- Joins a prosthetic knee's aluminium head to the adapter above it.
- Upper interface, the trade's standard: a four-sided pyramid 16.2 mm across the top and 11 mm high, flanks at 8° and narrowing downward, on a dome of 26 mm radius. Four M8 set screws press on the flanks. Two of the flanks run parallel to the knee axle.
- Datum for the rest: the knee axle's axis. The pyramid's base lies 25.5 mm above it.
- The head's flat top is 18 mm above the axis, with an 18 mm hole straight down through the head. The hole's mouth has a 0.6 mm chamfer.
- A 12 mm axle crosses that hole and is held by the head alone.
- Two 3 mm dowels stand 3.5 mm out of the top, 11.8 mm to either side along the axle's direction.
- Loads: 176 N m bending, 1,300 N down, 20 N m twist.
- Quantity: 1,500 a year.

The narrowest place lies 1 mm above the pyramid's base, where it is 13.4 mm square. Its section modulus is 13.4³ / 6 = 401 mm³, so 176 N m gives 440 MPa. That asks for 42CrMo4, quenched and tempered. In a sharp corner between flanks and dome, right at this place, walking can start a crack that breaks the pyramid off. So a radius of 1 mm runs all round. A sharp cutter would leave about 0.1 mm, and twice the peak stress. The radius climbs 1.1 mm up the flanks, and the set screws' tips press from 2.8 mm up. At the pyramid's corners it reaches 10.9 mm from the middle, and the dome begins to fall at 11 mm, so there is no room for a larger one. The blank is turned in one piece, with a flared foot that leaves metal for the radius at the corners. The four flanks are milled with a cutter rounded to 1 mm, and nickel keeps off rust.

Below the dome a hub, 32 mm across at its rim, stands on the head's top. A stem of 17.94 mm is bonded into the 18 mm hole and reaches 9.3 mm below the axle's axis. The axle therefore has to pass through it. A 12.5 mm cross hole leaves 0.25 mm all round, so stem and axle don't load each other.

Twist goes through the dowels: 20 / 0.0236 = 850 N each. Their holes are 3.1 mm wide and 4 mm deep, so the hub seats before the dowels bottom.

A 10 mm bore from below lightens the stem. It ends 4.5 mm under the pyramid's base, which stays solid.

The part in CadQuery (millimetres):

```python
"""Pyramid. z = 0 is the pyramid's base, 25.5 above the knee axle's axis, and y runs along the axle; STEM_END and STEM_BORE_TOP are heights from that axis."""

import math
import cadquery as cq

PYRAMID_TOP, PYRAMID_H, PYRAMID_LEAN, PYRAMID_D = 16.2, 11, 8, 19.5
DOME_R, DOME_FLAT = 26, 11
ROOT_R = 1  # rounds the corner between flanks and dome, where bending is worst
HUB_R, HUB_DROP = 16, 7.5  # the hub under a pyramid's dome
STEM_D, STEM_END, STEM_BORE, STEM_BORE_TOP, HUB_FOOT_R = 18, -9.3, 10, 21, 14  # the knee's pyramid is bonded into the head, and reaches down round the axle
STEM_HOLE_D = 12.5
KEY_D = 3
KEY_PLAY = 0.1
DOWEL_X = 11.8
DOWEL_PROUD = 3.5
HEAD_PYRAMID_Z = 25.5


def tand(a):
    return math.tan(math.radians(a))


def dome_z(r):
    """The height of the pyramid's dome at radius r, from the pyramid's base."""
    return math.sqrt(DOME_R ** 2 - r ** 2) - math.sqrt(DOME_R ** 2 - DOME_FLAT ** 2)


SIDES = (-1, 1)  # outer, inner

PYRAMID_BASE = PYRAMID_TOP / 2 - PYRAMID_H * tand(PYRAMID_LEAN)


def pyramid_flanks():
    flank = (
        cq.Workplane("XZ")
        .polyline([
            (PYRAMID_BASE, 0),
            (14, 0),
            (14, PYRAMID_H + 1),
            (PYRAMID_TOP / 2 + tand(PYRAMID_LEAN), PYRAMID_H + 1),
        ])
        .close()
        .extrude(12, both=True)
        .edges("|Y").edges("<X").fillet(ROOT_R)
    )
    flanks = flank
    for k in range(1, 4):
        flanks = flanks.union(flank.rotate((0, 0, 0), (0, 0, 1), 90 * k))
    return flanks


STEM_R, STEM_LOW, KEYS = STEM_D / 2 - 0.03, STEM_END - HEAD_PYRAMID_Z, [(0, way * DOWEL_X) for way in SIDES]
STEM_ROOT_R = 0.6

# The blank's foot flares, to leave metal for the radius at the pyramid's corners.
blank = (
    cq.Workplane("XZ")
    .moveTo(0, STEM_BORE_TOP - HEAD_PYRAMID_Z)
    .lineTo(STEM_BORE / 2, STEM_BORE_TOP - HEAD_PYRAMID_Z)
    .lineTo(STEM_BORE / 2, STEM_LOW)
    .lineTo(STEM_R - 0.6, STEM_LOW)
    .lineTo(STEM_R, STEM_LOW + 0.6)
    .lineTo(STEM_R, -HUB_DROP - STEM_ROOT_R)
    .tangentArcPoint((STEM_R + STEM_ROOT_R, -HUB_DROP), relative=False)
    .lineTo(HUB_FOOT_R, -HUB_DROP)
    .lineTo(HUB_R, dome_z(HUB_R) - 0.5)
    .lineTo(HUB_R, dome_z(HUB_R))
    .threePointArc((13.5, dome_z(13.5)), (DOME_FLAT, 0))
    .lineTo(PYRAMID_D / 2, ROOT_R)
    .lineTo(PYRAMID_D / 2, PYRAMID_H - 0.5)
    .lineTo(PYRAMID_D / 2 - 0.5, PYRAMID_H)
    .lineTo(0, PYRAMID_H)
    .close()
    .revolve(360, (0, 0), (0, 1))
)

stem_hole = (
    cq.Workplane("XZ", origin=(0, 0, -HEAD_PYRAMID_Z))
    .circle(STEM_HOLE_D / 2)
    .extrude(STEM_D, both=True)
)

key_holes = (
    cq.Workplane("XY", origin=(0, 0, -HUB_DROP))
    .pushPoints(KEYS)
    .circle((KEY_D + KEY_PLAY) / 2)
    .extrude(DOWEL_PROUD + 0.5)
)

result = blank.cut(pyramid_flanks()).cut(stem_hole).cut(key_holes)
```
